The tether of an underwater vehicle can pull upward with 3,300 N. Its M12 eye bolt passes through the deck, which is too thin to take that alone. Design the member beneath that carries the pull into the two side plates.

Datum: the middle between the side plates, at the deck's underside. The plates' inner faces lie 346 mm to either side. Each has two 6.6 mm holes for M6 screws from outside, 25 and 40 mm below the deck. The eye bolt stands 140 mm left of the middle, and 22 mm of its thread reach below the deck.

Track drives pass 62 mm below the deck. Stay within 20 mm of the bolt's centreline, before and behind. The space floods with seawater. Quantity: 5 a year.

This is a beam on two supports with an off-centre load. The largest moment is at the bolt: 3,300 × 206 × 486 / 692 = 477 N m.

A flat bar of 6061-T6, 25 mm wide and 50 mm high, stands on edge under the deck. Beside the M12 thread only 13 mm of width remain. Counting just that, the section modulus is 13 × 50² / 6 = 5,417 mm³ and the stress 88 MPa, against a yield of 240. A 25 × 25 mm bar would reach 353 MPa.

The bar is sawn to 692 mm, so it just fills the space between the plates. The M12 thread is 26 mm deep, which takes the bolt's 22 mm without bottoming. Each end has two M6 threads, 16 mm deep. The nearer end carries 2,320 N, or 1,160 N across each screw. Drilling and tapping in a jig keeps both ends in line with the plates. The bar is anodised against seawater.

The part in build123d (millimetres):

```python
"""Anchor beam. The origin is the bar's middle, 25 mm below the deck's underside; x to the right, z up."""

import math
from build123d import *

X = Vector(1, 0, 0)
Z = Vector(0, 0, 1)
UP = (Align.CENTER, Align.CENTER, Align.MIN)
CUT = Mode.SUBTRACT
PITCH = {2.5: 0.45, 3: 0.5, 4: 0.7, 5: 0.8, 6: 1, 8: 1.25, 10: 1.5, 12: 1.75, 16: 2}  # ISO metric coarse
HALF = 358
SIDE_T = 12
INNER = HALF - SIDE_T
DECK_Z = 190
DECK_T = 8
SIDE_TOP = DECK_Z - DECK_T
ANCHOR_AT = (-140, 885)
BEAM_W, BEAM_H, BEAM_SCREW_Z = 25, 50, (142, 157)  # the eye bolt is screwed through the deck into this beam; the end screws' heights, like DECK_Z, count from the tracks' underside


def at(origin, z=Z, x=None):
    return Location(Plane(origin=origin, x_dir=x, z_dir=z))


def both(centre, reach):
    return [centre - reach, centre + reach]


def rect(x0, x1, y0, y1, r=0):
    return [(x0, y0, r), (x1, y0, r), (x1, y1, r), (x0, y1, r)]


def outline(points):
    """A face through (x, y) or (x, y, corner radius)."""
    if sum(a[0] * b[1] - a[1] * b[0] for a, b in zip(points, points[1:] + points[:1])) < 0:
        points = points[::-1]
    face = Face(Wire.make_polygon([p[:2] for p in points]))
    for r in sorted({p[2] for p in points if len(p) > 2 and p[2]}):
        face = face.fillet_2d(r, [v for v in face.vertices() if any(p[2:] == (r,) and math.dist(p[:2], (v.X, v.Y)) < 1e-4 for p in points)])
    return face


def pad(outlines, plane, amount, mode=Mode.ADD):
    """Extrudes outlines that are drawn on a plane."""
    extrude([plane * outline(points) for points in outlines], amount=amount, dir=plane.z_dir, mode=mode)


def block(x0, x1, y0, y1, z0, z1, r=0, mode=Mode.ADD):
    pad([rect(x0, x1, y0, y1, r)], Plane.XY.offset(z0), z1 - z0, mode)


def boss(points, way, d, length, mode=Mode.ADD):
    with Locations(*[at(p, way) for p in points]):
        Cylinder(d / 2, length, align=UP, mode=mode)


def drill(points, way, d, depth):
    boss(points, way, d, depth, CUT)


def tap(points, way, size, depth):
    """A blind thread, with its core hole two pitches deeper."""
    drill(points, way, size, depth)
    drill(points, way, round((size - PITCH[size]) * 20 - 0.01) / 20, depth + 2 * PITCH[size])


middle = SIDE_TOP - BEAM_H / 2
with BuildPart() as beam:
    block(-INNER, INNER, *both(0, BEAM_W / 2), *both(0, BEAM_H / 2))
    tap([(ANCHOR_AT[0], 0, BEAM_H / 2)], -Z, 12, 26)
    for s in (-1, 1):
        tap([(s * INNER, 0, z - middle) for z in BEAM_SCREW_Z], -s * X, 6, 16)

result = beam.part
```
